A 3.5 kg fuel cell stack hangs under a drone on four rubber mounts, two at each end. Your part links one end of the stack to its two mounts.

Work from the stack's centre, in the plane of its flat top. The top plate offers two M4 threads at (102, ±32). The mounts sit at (126, ±42); each has a 12 mm neck that snaps into a 3 mm thick edge, and a rubber shoulder 18 mm across that wants full support all round. Power leads pass near y = 57, so stay within ±54. A hydrogen valve stands on the plate at x = 93 to 109, y = ±15. A 4 mm guide rod stands 12 mm out of the plate at (101, 23), or at (101, -23) at the stack's other end. A live copper bar rises 1 mm above the plate's top at x = 111 to 112.5, y = 9 to 23, or y = -23 to -9 at the stack's other end; keep metal 2 mm away from it.

The worst load is a 2 g touchdown. The stack's fans and controller, 0.47 kg of the 3.5 kg, hang 87 mm to one side of its centre in y. Rain and rotor vibration are normal. Eighty a year are needed.

All four points lie in one plane, so the bracket is a flat plate, laser-cut from 3 mm 5052 sheet; the mount's neck asks for that thickness.

A bar 24 mm wide and 106 mm long holds both mounts. It leaves at least 2 mm of metal beyond each 18 mm shoulder and ends at y = ±53, inside the leads. Two lugs 12 mm wide reach from the bar to the screws. The space between them stays open for the valve, the guide rod and the live bar. The lugs' inner edges, at y = ±26, pass the rod by 1 mm at either end, and the bracket stays 2.5 mm from the live bar.

At 2 g the mounts take 3.5 x 9.81 x 2 / 4 = 17 N each on average. The fans and controller shift the weight by 0.47 x 87 / 3.5 = 12 mm, so a mount on their side takes 17 x (1 + 12 / 42) = 22 N. Over the 24 mm from mount to screw that bends a lug by 0.53 N m. At the 4.5 mm screw hole 7.5 x 3 mm of metal is left, so the stress is about 47 MPa, low enough for years of vibration. The edges are deburred so that they don't cut the rubber, and the plate is anodised against rain.

CAD program (OpenSCAD, mm):

```openscad
// Stack bracket. A bar that holds two rubber mounts, with two lugs that lie on the upper end plate.

$fn = 96;

CLEAR = 4.5;  // M4 clearance hole, ISO 273
BRACKET_T = 3;
BRACKET_W = 22;
BRACKET_LUG = 12;
BRACKET_SCREWS = [[102, 32], [102, -32]];
MOUNTS = [[126, 42], [126, -42]];
MOUNT_NECK = 12;

module rounded_rectangle(size, r) {
    offset(r = r)
        square([size[0] - 2 * r, size[1] - 2 * r], center = true);
}

module lug(screw) {
    hull()
        for (x = [screw[0], MOUNTS[0][0]])
            translate([x, screw[1]])
                circle(d = BRACKET_LUG);
}

linear_extrude(BRACKET_T)
    difference() {
        union() {
            translate([MOUNTS[0][0] + 1, 0])
                rounded_rectangle([BRACKET_W + 2, 2 * MOUNTS[0][1] + BRACKET_W], 10);
            for (screw = BRACKET_SCREWS)
                lug(screw);
        }
        for (mount = MOUNTS)
            translate(mount)
                circle(d = MOUNT_NECK);
        for (screw = BRACKET_SCREWS)
            translate(screw)
                circle(d = CLEAR);
    }
```
